Every control surface of a survey drone turns on a 3 mm steel wire. At each end of the surface something must hold that wire, in the wing and in the tail alike.

Measured from the wire's axis:
- A 3 mm thick spar stands in front, its rear face 12 mm ahead. It has a slot 6.15 mm high and 3.15 wide, centred on the axis.
- The panel's skins form a wedge, 6.2° to each side, that ends 50 mm behind the axis at 2.4 mm thick over the outside. They are 1 mm thick on the tail and 0.4 on the wing.
- The surface's end needs 1 mm of play beside the part on the tail, 2.5 on the wing.
- The rod next to the inboard end puts up to 120 N on the wire, fore and aft.
- One shape for all places, left and right: 8 per aircraft, 960 a year.

At 960 a year, one flat shape that fits everywhere is worth having. I cut it from 3 mm birch ply on the laser and varnish it.

The tail's thicker skins leave less room, so they set the height; on the wing the same lug has more room above and below. It is alike top and bottom, so it also fits either hand. A tongue 6 mm high and 3 long fills the spar's slot, and the shoulders, 12.6 mm high, bear on the spar when the rod pulls. The servo lies ahead of the wire, so a push draws the tongue out of its slot, and there only glue holds it. Round the tongue that is 2 × (6 + 3) × 3 = 54 mm², and 120 / 54 = 2.2 MPa, which epoxy on bare birch bears. So I keep the varnish off the tongue and the shoulders, and bond them to the spar with epoxy. The tongue's own 6 × 3 mm carry 6.7 MPa.

Behind the wire the lug tapers with the wedge to 38 mm aft. There it closes the end of the cut-out between the skins.

The wire's hole is 3.1 mm, for bonding. With 3.9 mm of wood above and below it, 120 N gives 120 / (2 × 3.9 × 3) = 5.1 MPa beside the hole, and 13 MPa under the wire.

The part in OpenSCAD (millimetres):

```openscad
// End lug.

$fn = 96;

BOND = 0.15;  // glue line
PLY = 3;
EDGE = 1.2;
WEDGE = 6.2;
SKIN = 1;
HINGE = 50;
HINGE_D = 3;
SHROUD = 62;
eps = 0.01;

// Half the thickness of a trailing edge wedge, so far ahead of the edge.
function flank(ahead) = EDGE + ahead * tan(WEDGE);

SHROUD_Y = HINGE - SHROUD - PLY / 2;
points = [
    [HINGE - SHROUD, 6.3],
    for (y = [-6, HINGE - 12]) [y, flank(HINGE - y) - SKIN - BOND]
];

module outline() {
    // tab through the shroud
    translate([SHROUD_Y - PLY / 2, -3])
        square([PLY + eps, 6]);
    polygon([
        for (p = points) [p[0], -p[1]],
        for (i = [len(points) - 1 : -1 : 0]) points[i]
    ]);
}

// x aft, y up
rotate([90, 0, 90])
    linear_extrude(height = PLY, center = true)
        difference() {
            outline();
            circle(d = HINGE_D + 0.1);
        }
```
